One rod carries 3.3 kV at under 1 mA from a cable plug in air to the removable anode of a vacuum gauge. Its datum is the underside of a metal end cup, brazed to it, with a 1.55 mm hole 3 mm long. Above, the rod passes a 2.1 mm ceramic bore up to 21 mm; the plug needs a 1 mm pin over the last 6 mm, ending at 32.7 mm. Below lies a loose disc, 1.5 mm thick with a 2.5 mm hole. The anode then pushes on from below: two sprung lips with a 2.0 mm bore lie from 1.5 to 2.5 mm under the datum, its stem has a 2.35 mm bore down to 16 mm, and a keyway of 1.3 x 3.2 mm from 16 to 16.8 mm must find its angle on the rod. The anode should come off with pliers at 5 to 30 N.

I start from 2.3 mm wire in alloy 625, which is strong, non-magnetic and stays clean in vacuum. Both ends are pointed on the lathe, then the shank, groove and tongue are ground, and the rod is nickel plated for brazing.

Grinding the upper part to 1.5 mm leaves a shoulder that carries the end cup. The last 6 mm step down to the plug's 1 mm pin.

The lower part stays at 2.3 mm and guides the anode's stem with 0.025 mm a side. Its groove is 2.1 mm across and 1.1 mm long, so the 2.0 mm lips stay pressed on it. Sloping flanks, 0.2 mm long, let them ride out when pulled; I estimate 13 N. The end is flattened to a tongue 1.25 mm thick, which holds the keyway within about 1.5° each way. Its 1.8 mm point opens the lips and finds the keyway.

The part in FreeCAD (millimetres):

```python
"""Conductor."""

import FreeCAD as App
import Part
from FreeCAD import Vector

HEIGHT = 94
EDGE = 0.3
WALL = 1.6
CAP_Z = 16.5
MAGNET_H = 30
MAGNET_Z = CAP_Z + WALL
RING_D = 24
RING_BORE = 21.6
RING_Z = MAGNET_Z + MAGNET_H / 2
SEAT_DEPTH = 0.4
KEYWAY_W, KEYWAY_L = 1.3, 3.2  # takes the conductor's tongue, which keeps the ring square to the field
STEM_H = 14.5
GRIP_L = 1
STEM_Z = RING_Z + RING_D / 2 - SEAT_DEPTH
SHIELD_T = 1.5
SHIELD_Z = STEM_Z + STEM_H
CUP_Z = SHIELD_Z + SHIELD_T
WIRE_D, TIP_D, TIP_L, TIP_POINT, TIP_LAND, TIP_Z = 1.5, 1, 6, 0.5, 0.2, HEIGHT - 0.6
TAIL_D, TAIL_POINT, TONGUE_T, TONGUE_L = 2.3, 1.8, KEYWAY_W - 0.05, 3  # the conductor's vacuum end
GROOVE_D, GROOVE_L, GROOVE_FLANK = 2.1, GRIP_L + 0.1, 0.2
WIRE_L, TAIL_L = TIP_Z - CUP_Z, CUP_Z - RING_Z - RING_BORE / 2 + TAIL_POINT

tail, groove, groove_end = TAIL_D / 2, GROOVE_D / 2, -SHIELD_T - GROOVE_L
points = [(0, -TAIL_L), (TIP_LAND / 2, -TAIL_L), (tail, TAIL_POINT - TAIL_L),
          (tail, groove_end - GROOVE_FLANK), (groove, groove_end), (groove, -SHIELD_T), (tail, GROOVE_FLANK - SHIELD_T),
          (tail, 0), (WIRE_D / 2, 0), (WIRE_D / 2, WIRE_L - TIP_L - EDGE), (TIP_D / 2, WIRE_L - TIP_L),
          (TIP_D / 2, WIRE_L - TIP_POINT), (TIP_LAND / 2, WIRE_L), (0, WIRE_L)]
profile = Part.Face(Part.makePolygon([Vector(x, 0, z) for x, z in points + points[:1]]))
conductor = profile.revolve(Vector(0, 0, 0), Vector(0, 0, 1), 360)

tongue = Part.makeBox(TONGUE_T, KEYWAY_L, TONGUE_L, Vector(-TONGUE_T / 2, -KEYWAY_L / 2, -TAIL_L))
around_tongue = Part.makeCylinder(TAIL_D, TONGUE_L, Vector(0, 0, -TAIL_L)).cut(tongue)
conductor = conductor.cut(around_tongue)

result = conductor
Part.show(result)
```
